The battery of a delivery robot stands in an opening of the base plate and needs something over it that keeps it down and in line.

Requirements, measured from the plate's top face and the battery's centre:
- The battery weighs 5.4 kg, is 122.4 mm wide and 244.4 mm long, and rises 98 mm above the plate. It stands in a tray screwed under the plate, which also holds its ends. For service it is changed from below.
- A foam pad, 100 x 150 mm and 8 mm thick, is glued inside, over the battery, and should be squeezed by about a third.
- M4 threads in the plate lie 74 mm to either side and 70 mm ahead and behind.
- Leads run alongside, 66 mm from the centreline and 80 mm up. Frame feet begin at 84 mm.
- Nothing may rise above 108 mm.
- Bumps over door sills reach about 3 g.
- 2,000 a year.

A bump of 3 g lifts the battery with about 160 N, which thin sheet carries easily. I make the lid a hat section from 1.5 mm DC01, laser-cut, bent and zinc plated. Four parallel bends need no press tool.

Inside it is 124.4 mm wide, so the battery has 1 mm of play on each side and slides in from below. The outside walls stand at 63.7 mm, clear of the leads. The crown's underside lies 103.4 mm above the plate. That leaves 5.4 mm for the 8 mm foam, which takes up the battery's height tolerance and stops it rattling. The top comes to 104.9 mm.

The lid is 170 mm long, enough for the pad and the screws, and both ends stay open. Its flanges reach 82 mm out, just short of the frame's feet, with four 4.5 mm holes for the M4 screws.

The part in build123d (millimetres):

```python
"""Battery lid."""

from build123d import *

CLEAR = {3: 3.4, 4: 4.5, 5: 5.5, 6: 6.6, 8: 9, 10: 11}  # clearance holes
CASTER_H = 84
PLATE_Z = CASTER_H
PLATE_T = 4
PLATE_TOP = PLATE_Z + PLATE_T
BATTERY_SIZE, BATTERY_Y, BATTERY_Z, BOX_T, BOX_FLANGE_X, PAD_T = (122.4, 244.4, 140), 100, 46, 1.5, 82, 5.4
BATTERY_PLAY = 1
BOX_HALF = BATTERY_SIZE[0] / 2 + BATTERY_PLAY
BATTERY_TOP = BATTERY_Z + BATTERY_SIZE[2]
BOX_SCREWS, LID_SCREWS = ([(x, BATTERY_Y + y) for x in (-74, 74) for y in ys] for ys in ((-100, 100), (-70, 70)))


def seat(at, way, across=None):
    """A plane through a point, its z along way."""
    return Plane(Vector(at), x_dir=across, z_dir=way)


def spots(face, points):
    """Planes like this one, at points of it."""
    return [seat(face.from_local_coords(point), face.z_dir, face.x_dir) for point in points]


def pierce(face, points, d, depth):
    """Holes in the part that is being built, down from a plane."""
    add([Solid.make_cylinder(d / 2, depth, at.reverse()) for at in spots(face, points)], mode=Mode.SUBTRACT)


def strip(points, t):
    """Section of a bent sheet whose middle follows the points; the inside radius is one thickness."""
    points = [Vector(p) for p in points]
    ways = [(b - a).normalized() for a, b in zip(points, points[1:])]
    lefts = [Vector(-w.Y, w.X) for w in ways]
    mitres = [lefts[0], *((a + b) / (1 + a.dot(b)) for a, b in zip(lefts, lefts[1:])), lefts[-1]]
    sides = {s: [p + m * s * t / 2 for p, m in zip(points, mitres)] for s in (1, -1)}
    with BuildSketch() as section:
        Polygon(*sides[-1], *sides[1][::-1], align=None)
        for k, (a, b) in enumerate(zip(ways, ways[1:]), 1):
            for s, corners in sides.items():
                fillet(section.vertices().sort_by_distance(corners[k])[0], t if s * a.cross(b).Z > 0 else 2 * t)
    return section.face()


def hat(flange_z, crown_z):
    """Section of the battery's tray or lid."""
    half = [(BOX_FLANGE_X, flange_z), (BOX_HALF + BOX_T / 2, flange_z), (BOX_HALF + BOX_T / 2, crown_z)]
    return strip(half + [(-x, z) for x, z in half[::-1]], BOX_T)


with BuildPart() as lid:
    with BuildSketch(Plane.XZ):
        add(hat(BOX_T / 2, BATTERY_TOP + PAD_T - PLATE_TOP + BOX_T / 2))
    extrude(amount=85, both=True)
    pierce(Plane.XY.offset(BOX_T), [(x, y - BATTERY_Y) for x, y in LID_SCREWS], CLEAR[4], BOX_T)

result = lid.part
```
